Between the cheeks of a welding robot's fork, 80 mm apart, this housing tilts about the cross axis and carries the tool's reducer and a greased pair of mitre gears; distances are from the point where the two axes cross. On one side the tilt reducer's Ø38 output ends at 27 mm, with six M5 threads on Ø27, and its Ø63 body reaches in to 29.5 mm; on the other a bearing cartridge with a Ø37 spigot seats at 37 mm, with four M3 holes on Ø46. The tool reducer seats 44 mm ahead, with a Ø50 spigot and six M3 holes on Ø66, the fork's root is 97 mm behind, peak tilting torque is 53 N m with a 6 kg tool, and 300 housings a year must keep out spatter and dust.

Three units meet in a small greased room, which with their seats takes up some 30% of the housing and leaves about 0.8 kg of metal. A cored sand casting in A356 forms it with little weight at the end of the arm, and the seats are then milled.

The body is 74 mm wide, which leaves 3 mm to each cheek. On the tilt reducer's side, a Ø66 counterbore clears its Ø63 body, and a Ø38 seat centres the output.

The output's screws sit on a 7 mm web and go in from the opposite side, through the cartridge's Ø37 bore, before the cartridge does. Their heads span 27 + 8.5 = 35.5 mm, so they just pass. At 53 N m each screw's share of the slip force is 53 / (6 x 0.0135) = 654 N, which at a friction of 0.15 takes a clamp of 654 / 0.15 = 4.4 kN. An M5 of class 12.9, tightened to 6 kN, holds this 1.4 times over at under half its proof load. Its head then presses the web at 6,000 / 33 = 180 MPa, which A356 bears in temper T6 but not as cast, so the casting must be ordered in T6. Full torque for class 12.9 would crush the web.

A Ø74 nose carries the tool reducer. An M10 plug at the back lets grease in.

CAD program (CadQuery, mm):

```python
"""Wrist housing."""

import math
import cadquery as cq

DRAFT = 1.5  # degrees, on castings
STOCK = 3  # on cast faces that are machined
LEAD = 0.5  # lead-in chamfer of bores and spigots
POINT = 140  # drill point, degrees
PITCH = {3: 0.5}
CLEAR = {5: 5.5}


def tapped(plane, circle, count, start, m, depth):
    """Blind tapped holes on a bolt circle, going down from the plane."""
    drill = m - PITCH[m]
    drill_depth = depth + 3 * PITCH[m]
    hole = (
        cq.Workplane("XZ")
        .polyline([
            (0, 0),
            (m / 2, 0),
            (m / 2, -depth),
            (drill / 2, -depth),
            (drill / 2, -drill_depth),
            (0, -drill_depth - drill / 2 / math.tan(math.radians(POINT / 2))),
        ])
        .close()
        .revolve(360, (0, 0), (0, 1))
        .val()
    )
    return plane.polarArray(circle / 2, start, 360, count).eachpoint(lambda loc: hole.moved(loc), True)


PLUG = 10  # thread of the grease plugs
CHEEK_BORE = 63
WRIST_R, WRIST_HALF, NOSE_D = 40, 37, 74
J5_OUTPUT, J5_PILOT, J5_CIRCLE, J5_WEB = 27, 38, 27, 7
GEAR_ROOM, CARTRIDGE_CIRCLE = 37, 46
J6_SEAT, J6_PILOT, J6_CIRCLE = 44, 50, 66


def wrist_outside():
    middle_r = WRIST_R + 1
    end_r = middle_r - WRIST_HALF * math.tan(math.radians(DRAFT))
    body = (
        cq.Workplane("XY")
        .polyline([(0, -WRIST_HALF), (end_r, -WRIST_HALF), (middle_r, 0), (end_r, WRIST_HALF), (0, WRIST_HALF)])
        .close()
        .revolve(360, (0, 0), (0, 1))
    )
    root_r = NOSE_D / 2 - 1
    seat_r = root_r + 0.8 * J6_SEAT / (J6_SEAT + 5)
    nose = (
        cq.Workplane("XY")
        .polyline([(0, 0), (0, root_r), (J6_SEAT, seat_r), (J6_SEAT, 0)])
        .close()
        .revolve(360, (0, 0), (1, 0))
    )
    return body.union(nose)


def wrist_rooms():
    """The J5 bore, the web's opening and the gear bore along y, and the J6 bore along x."""
    web = J5_OUTPUT - J5_WEB
    j5 = (
        cq.Workplane("XY")
        .polyline([
            (0, -WRIST_HALF),
            (GEAR_ROOM / 2 + LEAD, -WRIST_HALF),
            (GEAR_ROOM / 2, -WRIST_HALF + LEAD),
            (GEAR_ROOM / 2, web),
            (7, web),
            (7, J5_OUTPUT),
            (J5_PILOT / 2, J5_OUTPUT),
            (J5_PILOT / 2, J5_OUTPUT + 2 - LEAD),
            (J5_PILOT / 2 + LEAD, J5_OUTPUT + 2),
            ((CHEEK_BORE + 3) / 2, J5_OUTPUT + 2),
            ((CHEEK_BORE + 3) / 2, WRIST_HALF),
            (0, WRIST_HALF),
        ])
        .close()
        .revolve(360, (0, 0), (0, 1))
    )
    j6 = (
        cq.Workplane("XY")
        .polyline([
            (9, 0),
            (9, 15),
            (J6_SEAT - 7, 15),
            (J6_SEAT - 7, J6_PILOT / 2),
            (J6_SEAT - LEAD, J6_PILOT / 2),
            (J6_SEAT, J6_PILOT / 2 + LEAD),
            (J6_SEAT, 0),
        ])
        .close()
        .revolve(360, (0, 0), (1, 0))
    )
    return j5, j6


def make_wrist_housing():
    wrist = wrist_outside()
    for room in wrist_rooms():
        wrist = wrist.cut(room)

    j5_bolts = (
        cq.Workplane("XZ", origin=(0, J5_OUTPUT - J5_WEB, 0))
        .polarArray(J5_CIRCLE / 2, 30, 360, 6)
        .circle(CLEAR[5] / 2)
        .extrude(-J5_WEB)
    )
    cartridge_screws = tapped(cq.Workplane("XZ", origin=(0, -WRIST_HALF, 0)), CARTRIDGE_CIRCLE, 4, 45, 3, 9)
    j6_screws = tapped(cq.Workplane("YZ", origin=(J6_SEAT, 0, 0)), J6_CIRCLE, 6, 30, 3, 8)

    plug_plane = cq.Workplane("YZ", origin=(STOCK - WRIST_R, 0, 0))
    plug_seat = plug_plane.circle(18 / 2).extrude(-6)
    plug_thread = cq.Workplane("YZ", origin=(STOCK - WRIST_R, 0, 0)).circle(PLUG / 2).extrude(22)

    return (
        wrist.cut(j5_bolts)
        .cut(cartridge_screws)
        .cut(j6_screws)
        .cut(plug_seat)
        .cut(plug_thread)
    )


result = make_wrist_housing()
```
